Bracket inside the side plate of a submersible robot; it carries a row of probes or a cross bar. Sizes are inward from the plate's inner face (u) and up from the tank floor (z).

- Side plate: 6 mm thick, top edge at z 160, 5.5 mm holes at z 111 and 147.
- Probe carrier: 6 mm plate hung with its top at z 140. M5 threads at u 29 and 59; outer edge at u 13.
- Cross bar: lies on top at z 160 at some places, with holes at the same u 29 and 59. There a nut may replace the carrier.
- A cable clip needs one M5 thread facing inboard at u 74, z 150.
- Load: up to 80 N, up or down, from the cross bar. It acts 36 mm aft of the two holes.
- Immersed in fuel or water.
- 48 a year.

The carrier hangs below and the bar lies above, so the piece is an arm filling z 140 to 160, with a leg down the side plate.

The leg is 12 mm thick. It ends 1 mm short of the carrier's edge and reaches down to z 100, so that the two side screws can sit 36 mm apart. With 80 N at the inner hole they share a couple of 80 × 59 / 36 = 131 N.

Two 5.5 mm holes run down through the arm, so one long screw can clamp bar, arm and carrier together. The weakest section is the leg just under the arm, 29 mm above the lower screw: 131 × 29 / 288 mm³ = 13 MPa. As the load acts 36 mm aft of the holes, it also bends the leg sideways: the side screws take a second couple of 80 × 36 / 36 = 80 N, and 80 × 29 / 288 mm³ adds 8 MPa, which makes 21 MPa at the corner. Strength therefore doesn't set the thickness. 12 mm leaves metal round M5 threads cut into the edges.

The L is cut by laser from 12 mm 6061-T6 plate, then drilled and tapped in its edges. It needs no bending or welding, and the same piece serves both sides.

The part in CadQuery (millimetres):

```python
"""Hanger. Drawn in (x, y): x is 244 - u, so the side plate's inner face is at x = 244, and y is the brief's z. The thickness lies evenly about the drawing plane."""

import cadquery as cq

ARCH_R = 250
PLATE = 6
INNER_Y = ARCH_R - PLATE
TRUSS_LOW_Z = 160
X = cq.Vector(1, 0, 0)
Y = cq.Vector(0, 1, 0)
PITCH = {3: 0.5, 4: 0.7, 5: 0.8, 6: 1, 8: 1.25, 12: 1, 24: 1.5}  # M12 and M24 are fine threads
CLEAR = {3: 3.4, 4: 4.5, 5: 5.5, 6: 6.6, 8: 9, 10: 11, 12: 13}
HANGER_CLIP_Z = 150
HANGER_T = 12
HANGER_SCREW_Z = (111, 147)
HANGER_BOLT_Y = (185, 215)
HANGER_END_Y = 170
PROBE_Z = 134


def drill(d, way, depth, point):
    return cq.Workplane(cq.Plane(origin=point, normal=way)).circle(d / 2).extrude(depth)


def tap(size, way, depth, point):
    """Blind tapped holes; the core runs three pitches past the thread."""
    core = drill(size - PITCH[size], way, depth + 3 * PITCH[size], point)
    return core.union(drill(size, way, depth, point))


arm = PROBE_Z + PLATE
part = (
    cq.Workplane("XY")
    .polyline([(HANGER_END_Y, arm), (232, arm), (232, 100), (INNER_Y, 100), (INNER_Y, TRUSS_LOW_Z), (HANGER_END_Y, TRUSS_LOW_Z)])
    .close()
    .extrude(HANGER_T / 2, both=True)
    # the inner corner stays sharp
    .edges("|Z")
    .filter(lambda e: (e.Center() - cq.Vector(232, arm, 0)).Length > 1)
    .fillet(2)
)
part = (
    part.cut(drill(5, -X, 12, (INNER_Y, HANGER_SCREW_Z[0], 0)))
    .cut(tap(5, -X, 12, (INNER_Y, HANGER_SCREW_Z[1], 0)))
    .cut(tap(5, X, 8, (HANGER_END_Y, HANGER_CLIP_Z, 0)))
)
for y in HANGER_BOLT_Y:
    part = part.cut(drill(CLEAR[5], -Y, TRUSS_LOW_Z - arm, (y, TRUSS_LOW_Z, 0)))

result = part
```
